Round the foot of a painting robot stands a painted steel drum, 258.3 mm in inner radius with a 2.66 mm wall, that holds the fixed end of a hose chain; four of these pieces, 800 a year, join it to the foot. Measured from the drum's axis, the foot offers four flat posts, 40 mm across, at 235 mm radius and 90° apart, level with the drum's lower rim and each with an M8 thread, and a screwdriver or key reaches them only from above. Drum, shelf, chain and hoses weigh about 15 kg together, and paint mist and solvent reach everything.

The piece has to bridge 23 mm from a screw to a thin curved wall, so a flat tab welded inside the drum is enough. I cut it by laser from 6.35 mm mild steel, which welds to the drum and is painted with it, all but the part of its underside that lies on the post. That stays bare, as does the top of the post: paint between them could leave the drum without an earth, and a spark from it could light the solvent.

It is 40 mm wide, like the post below it. Its outer end is an arc of 258.3 mm radius, so it lies against the wall over its whole width and the weld has no gap to fill. The 9 mm hole gives the M8 screw half a millimetre each way. That is too little for the rolling errors of a sheet drum this size, which easily reach a millimetre or more. So the four lugs are clamped to a plate, over 9 mm pins in the posts' pattern, and the drum's thin wall is clamped against them, while they are welded; the hole then takes up only what the welds pull.

A quarter of the weight is 37 N. On the 23 mm lever, and with the hole taken off the width, that bends the tab by about 4 MPa, so the thickness has ample reserve for the drag of the hoses.

CAD program (CadQuery, mm):

```python
"""Drum lug."""

import math
import cadquery as cq

CLEAR = {3: 3.4, 4: 4.5, 5: 5.5, 6: 6.6, 8: 9, 10: 11, 12: 13.5, 16: 17.5, 20: 22}
DRUM_POSTS_PCD = 470
TRAY_T = 2.66
DRUM_R = 261
DRUM_LUG_T = 6.35

outer_r = DRUM_R - TRAY_T
corner_x = math.sqrt(outer_r**2 - 20**2)

result = (
    cq.Workplane("XY")
    .moveTo(218, -20)
    .lineTo(corner_x, -20)
    .threePointArc((outer_r, 0), (corner_x, 20))
    .lineTo(218, 20)
    .close()
    .extrude(DRUM_LUG_T)
    .faces(">Z")
    .workplane(origin=(DRUM_POSTS_PCD / 2, 0, DRUM_LUG_T))
    .hole(CLEAR[8])
)
```
